- Separates the loading station of a wafer grinder from its two grinding stations, where wheels throw water and slurry at 47 m/s.
- Make 30 a year.
- Datum: the index table's axis on the machine base; z up. Directions are seen from above, with 0° to the right and −90° to the front.
- It hangs from the underside of a stainless hood at z = 462.
- Dividers on the table stop under it, at −30° and −150°. Each is 1.9 mm thick, with its top at z = 308 and its end at 450 mm radius. They pass at every 120° step of the table.
- The table's top is at z = 135 out to 430 mm radius. From there it slopes down to z = 115 at the table's edge, at 480 mm. Between this edge and the chamber wall a gutter leads the loading station's water to the chamber's only drain, behind on the right.
- In both directions the chamber wall's inner face lies about 506 mm from the axis.
- Behind, between the two grinding stations, a fixed baffle begins at y = 3.
- Pure water and silicon slurry.

The curtain closes most of what the turning dividers leave open. In plan it is a V with its point on the table's axis and its arms along −30° and −150°, over the dividers at rest.

Each arm has a band from z = 311 to 462, which clears the divider's top by 3 mm. From 454 mm radius outward a leg goes down to z = 138, so the slot beyond the divider's end is only 4 mm wide. Under the leg more stays open: 13 to 23 mm above the table's sloping edge, and the 26 mm wide gutter between table and wall. The loading station drains through this gutter, so I leave it free, and some splashes can pass there. The arms are 505 mm long and stop just short of the wall, so the hood can be lifted out with the curtain on it.

I make it from one piece of 1.9 mm 304 stainless, cut by laser and bent once, with 120° between the arms. A single sheet has no seam at the axis, where the three stations meet. The bend also holds the arms upright while they are welded under the hood. Its outside is rounded and stays 1.4 mm clear of the baffle.

The part in CadQuery (millimetres):

```python
"""Chamber curtain."""

import math
import cadquery as cq

SHEET, BEND = 1.9, 1.9  # cover sheet and its inside bend radius
BED_Z = 640
WORK_Z = 920
CHUCK_ANGLES = (-90, 30, 150)


def polar(r, angle):
    return r * math.cos(math.radians(angle)), r * math.sin(math.radians(angle))


WORK = WORK_Z - BED_Z
TABLE_TOP = 135
DIVIDER_REACH = 450
DIVIDER_TOP = WORK + 28


def vee(reach, z0, z1):
    """A bent sheet wall between the loading station and the two grinding stations."""
    left, right = CHUCK_ANGLES[0] - 60, CHUCK_ANGLES[0] + 60
    (xl, yl), (xr, yr) = polar(reach, left), polar(reach, right)
    (dxl, dyl), (dxr, dyr) = polar(SHEET, left - 90), polar(SHEET, right + 90)
    apex = SHEET / math.cos(math.radians(30))
    middle = (z0 + z1) / 2
    return (
        cq.Workplane("XY", origin=(0, 0, z0))
        .polyline([(xl, yl), (0, 0), (xr, yr), (xr + dxr, yr + dyr), (0, apex), (xl + dxl, yl + dyl)])
        .close()
        .extrude(z1 - z0)
        .edges(cq.selectors.NearestToPointSelector((0, 0, middle)))
        .fillet(BEND)
        .edges(cq.selectors.NearestToPointSelector((0, apex, middle)))
        .fillet(BEND + SHEET)
    )


LID_Z = 462
CURTAIN_Z = DIVIDER_TOP + 3
CURTAIN_REACH = 505

curtain = vee(CURTAIN_REACH, TABLE_TOP + 3, LID_Z).cut(vee(DIVIDER_REACH + 4, TABLE_TOP, CURTAIN_Z))

result = curtain
```
